A hot spindle bracket is bolted to a robot's flange, and this plate keeps its heat out of the wrist.

Requirements, measured from the flange's axis:
- It is bonded into a round pocket in the bracket, 60.1 mm across. The pocket is cut 1 mm shallower than the plate's thickness, so that the flange's face bears on the plate and clears the metal round it. The plate may be up to 5 mm thick.
- The flange's face is 63 mm across, with a 31.5 mm recess in its middle.
- Four M6 screws pass through on a 50 mm circle at 45°, and a 6 mm dowel on the same circle at top or bottom.
- The screws clamp it with about 20 kN in all.
- With 86 °C on one face and 50 °C on the other, it may pass 15 W at most, screws not counted.
- Dry, dusty air; 300 pieces a year.

The plate has to insulate and still hold a bolted joint. A soft plastic would creep under the screws. Phenolic laminate is stiff, stands 86 °C and conducts only about 0.3 W/mK.

At 3 mm thick and 2,630 mm² net area, it passes 0.3 x 0.00263 / 0.003 x 36 K = 9.5 W. The recess in the flange leaves 779 mm² of that unclamped, so the clamping pressure averages 20,000 / 1,851 = 10.8 MPa, which is low for laminate.

It is 60 mm across, which leaves 0.05 mm all round for the bond. The edge that enters the pocket is broken by 0.3 mm.

The screw holes are 6.6 mm and the two dowel holes 6.2 mm, so the dowel bears on the bracket and not on the laminate. Two holes let the dowel sit at either end. All of it is milled from sheet in one set-up.

The model, in CadQuery:

```python
"""Heat barrier."""

from math import cos, radians, sin
import cadquery as cq

EDGE = 0.3  # broken edges
CLEARANCE = {2: 2.2, 3: 3.4, 4: 4.5, 5: 5.5, 6: 6.6}
ROBOT_PCD = 50
ROBOT_SCREW = 6
ROBOT_SCREW_ANGLES, ROBOT_DOWEL_ANGLES = (45, 135, 225, 315), (90, 270)
BARRIER_D = 60
BARRIER_T = 3
BARRIER_DOWEL_HOLE = 6.2


def polar(radius, angle):
    return (radius * cos(radians(angle)), radius * sin(radians(angle)))


def barrier_holes(angles):
    return [polar(ROBOT_PCD / 2, angle) for angle in angles]


barrier = (
    cq.Workplane("XZ")
    .circle(BARRIER_D / 2)
    .extrude(-BARRIER_T)
    .faces(">Y")
    .edges()
    .chamfer(EDGE)
    .copyWorkplane(cq.Workplane("XZ"))
    .pushPoints(barrier_holes(ROBOT_SCREW_ANGLES))
    .hole(CLEARANCE[ROBOT_SCREW])
    .pushPoints(barrier_holes(ROBOT_DOWEL_ANGLES))
    .hole(BARRIER_DOWEL_HOLE)
)

result = barrier
```
